In the arm linkage of a diver's exoskeleton, a rail swivels on a shaft that is clamped in a knuckle. Twenty shafts are needed a year.

Positions are measured outward from the knuckle's end face:
- Clamp bore: 14 mm, 18 mm deep, then 13.8 mm for another 0.6 mm.
- Rail bushes, 14.02 mm bore: from 16.7 to 28.7 mm and from 36 to 46 mm. The first has its bore chamfered 0.6 mm at the washer's end.
- A wave washer, 17.1 mm bore and 21.5 mm outside, fills the 0.7 mm before the first bush and needs a face to press on.
- Two M3 bolts cross the rail at 34.1 mm, 7.15 mm either side of the axis. They must keep the rail on while it turns.
- A 3 mm stop pin stands out of the rail at 12.6 mm radius and reaches back to 13.2 mm. It must allow 90 degrees each way.

The worst bending moment is 27 Nm. The shaft runs in sea water without grease.

Sea water and dry bushes call for stainless steel, and nearly every surface is round, so the shaft is turned from 316.

At 14 mm, 27 Nm give 32 × 27,000 / (π × 14³) = 100 MPa. R1.5 fillets at both shoulders keep the local stress near 175 MPa. The inner shoulder stands 1.5 mm off the knuckle so that its fillet clears the bore.

A 28 mm flange ends at 16 mm and backs the washer. Over half of its rim is milled away, down to 10.3 mm radius, which still backs all but the outer 0.45 mm of the washer. The cut edges lie 1.7 mm past the centre line, so the 1.5 mm radius of the pin lands just beyond 90 degrees.

The bolts ride in a round groove of R2 that leaves an 11.2 mm neck. It lies between the bushes, where the moment has dropped to about 10 Nm, or 72 MPa before the notch effect. A groove holds the rail at every angle, which a cross hole could not.

CAD program (FreeCAD, mm):

```python
"""Swivel shaft."""

import math

import FreeCAD as App
import Part
from FreeCAD import Vector

LEFT, RIGHT = 1, -1  # the two sides of the shaft's axis, where the rail's bolts lie
SIDES = {RIGHT: "right", LEFT: "left"}
REAM_RUNOUT = 0.6


def broken(profile):
    """Points in the XZ plane of a profile given as (diameter, z) or (diameter, z, chamfer)."""
    points, out = [Vector(p[0] / 2, 0, p[1]) for p in profile], []
    for k, row in enumerate(profile):
        here, around = points[k], (points[k - 1], points[(k + 1) % len(points)])
        out += [here + (other - here).normalize() * row[2] for other in around] if len(row) > 2 else [here]
    return out


def turned(profile):
    points = broken(profile)
    half = Part.Face(Part.makePolygon(points + [points[0]]))
    return half.revolve(Vector(0, 0, 0), Vector(0, 0, 1), 360)


WAVE_GAP = 0.7  # room for a wave washer
NOSE_END = 30
NOSE_BORE = 18
SWIVEL_D = 14
END_BUSH = (18.3, 28.3)
SWIVEL_FILLET, GROOVE_R, SWIVEL_NECK = 1.5, 2, 11.2  # 27 Nm bend the shaft with 100 MPa: 175 in its fillets and 135 in its groove
FLANGE_END = 46
FLANGE_D = 28
STOP_PIN_R = 12.6
RAIL_START = FLANGE_END + WAVE_GAP + 1
RAIL_BOLTS = [(16.4, side * (SWIVEL_NECK + 3.1) / 2) for side in SIDES]
GROOVE_AT, SWIVEL_ENDS = RAIL_START + RAIL_BOLTS[0][0] - 0.1, (NOSE_END - NOSE_BORE - REAM_RUNOUT, RAIL_START + END_BUSH[1] - 1)
SWIVEL_SHOULDERS = [(SWIVEL_D - 0.02, NOSE_END + SWIVEL_FILLET), (SWIVEL_D - 0.05, FLANGE_END)]
SWIVEL_SHAFT = [(0, SWIVEL_ENDS[0]), (SWIVEL_D - 0.02, SWIVEL_ENDS[0], 0.8), SWIVEL_SHOULDERS[0], (18, NOSE_END + SWIVEL_FILLET, 0.3), (18, FLANGE_END - 3), (FLANGE_D, FLANGE_END - 3),
                (FLANGE_D, FLANGE_END), SWIVEL_SHOULDERS[1], (SWIVEL_D - 0.05, SWIVEL_ENDS[1], 0.5), (0, SWIVEL_ENDS[1])]


def flange_gap():
    """The gap in the flange, with its two inner corners rounded."""
    x, z, hub, r = -1.7, FLANGE_END - 3, STOP_PIN_R - 2.3, 3.1
    cx = x + r
    cy = math.sqrt((hub + r) ** 2 - cx ** 2)  # the corner's arc touches the straight side and the hub
    corners = []
    for side in (1, -1):
        centre = Vector(cx, side * cy, z)
        on_side = Vector(x, side * cy, z)
        on_hub = Vector(cx * hub / (hub + r), side * cy * hub / (hub + r), z)
        middle = centre + ((on_side - centre) + (on_hub - centre)).normalize() * r
        corners.append((on_side, middle, on_hub))
    (side_1, middle_1, hub_1), (side_2, middle_2, hub_2) = corners
    outside = Part.makePolygon([side_2, Vector(x, -FLANGE_D, z), Vector(x + FLANGE_D, -FLANGE_D, z),
                                Vector(x + FLANGE_D, FLANGE_D, z), Vector(x, FLANGE_D, z), side_1])
    inside = [Part.Arc(side_1, middle_1, hub_1).toShape(),
              Part.Arc(hub_1, Vector(hub, 0, z), hub_2).toShape(),
              Part.Arc(hub_2, middle_2, side_2).toShape()]
    return Part.Face(Part.Wire(inside + outside.Edges)).extrude(Vector(0, 0, 3))


def make_swivel_shaft():
    """Half of its flange is cut away; the rail's stop pin swings in the gap. The rail's two bolts lie in a shallow round groove.
    z runs outward along the shaft, and the knuckle's end face is at z = 30."""
    shaft = turned(SWIVEL_SHAFT)
    for _, z in SWIVEL_SHOULDERS:
        circles = [e for e in shaft.Edges if isinstance(e.Curve, Part.Circle) and abs(e.Curve.Center.z - z) < 0.01]
        shaft = shaft.makeFillet(SWIVEL_FILLET, [min(circles, key=lambda e: e.Curve.Radius)])
    shaft = shaft.cut(Part.makeTorus(SWIVEL_NECK / 2 + GROOVE_R, GROOVE_R, Vector(0, 0, GROOVE_AT)))
    return shaft.cut(flange_gap()).removeSplitter()


result = make_swivel_shaft()
Part.show(result)
```
